When a grapple tine bites with one wing only, up to 6.7 kN acts 188 mm to the side of its middle and tries to push its box section out of square. This part stands across the box and prevents that. Heights are from the shell, the box's floor.

1. The box is 124 mm wide and 137 mm high inside, with long weld seams in its lower corners.
2. A 50 mm cylinder barrel runs through. Its axis moves between 44 and 54 mm up as the tine swings.
3. A hose fitting, 22 mm wide on the middle line, passes up to 112 mm high. Its 13 mm hose runs back above the barrel, on one side or the other depending on the tine, out to 30 mm from the middle at about 100 mm up.
4. At assembly, the cylinder's eye must pass: 42 mm in diameter and 109 mm across.
5. Rain must drain past, and nothing may chafe the hose.

Yearly need: 400.

The cylinder needs nearly all of the section, so only a frame is possible. It works because it is welded to all four walls of the box, which makes each corner stiff.

It is laser cut from 5 mm S355. The window is 112 mm wide at its widest, which passes the 109 mm eye and leaves 6 mm of frame at each side. Its lower edge is 15 mm up, about 4 mm below the barrel at its lowest. Toward the top it narrows to 64 mm at 119 mm up, enough for the hose fitting and its hose. That leaves deep upper corners, where a frame needs its metal. The window's corners have a 14 mm radius.

The lower outer corners are cut off by 10 mm, to pass the long seams and drain the box; the upper ones by 22 mm. The plate is tumbled after cutting, so that no burr is left beside the hose.

The part in FreeCAD (millimetres):

```python
"""Bulkhead. Keeps the tine's box square when one wing bites the load. It is welded on both faces before the back goes on, and to the back from the box's mouth."""

import FreeCAD as App
import Part
from FreeCAD import Vector

TINE_HALF, SIDE_T = 67, 5
TINE_INSIDE = TINE_HALF - SIDE_T
BULKHEAD_T = 5
BULKHEAD_HEIGHT, BULKHEAD_SNIPES = 137, (10, 22)  # it meets the back; its lower and upper corners pass the long seams and drain the box
WINDOW, WINDOW_R = [(16, 15), (56, 27), (56, 73), (32, 119)], 14  # half width and height: passes the rod eye with its bushes, the barrel, a banjo and its hose


def symmetric_plate(side):
    points = side + [(-x, y) for x, y in reversed(side)]
    points.append(points[0])
    wire = Part.makePolygon([Vector(x, y, -BULKHEAD_T / 2) for x, y in points])
    return Part.Face(wire).extrude(Vector(0, 0, BULKHEAD_T))


half, (low, high) = TINE_INSIDE, BULKHEAD_SNIPES
outline = [(half - low, 0), (half, low), (half, BULKHEAD_HEIGHT - high), (half - high, BULKHEAD_HEIGHT)]
plate = symmetric_plate(outline)

window = symmetric_plate(WINDOW)
corners = [e for e in window.Edges if e.BoundBox.ZLength > BULKHEAD_T / 2]
window = window.makeFillet(WINDOW_R, corners)

result = plate.cut(window)
Part.show(result)
```
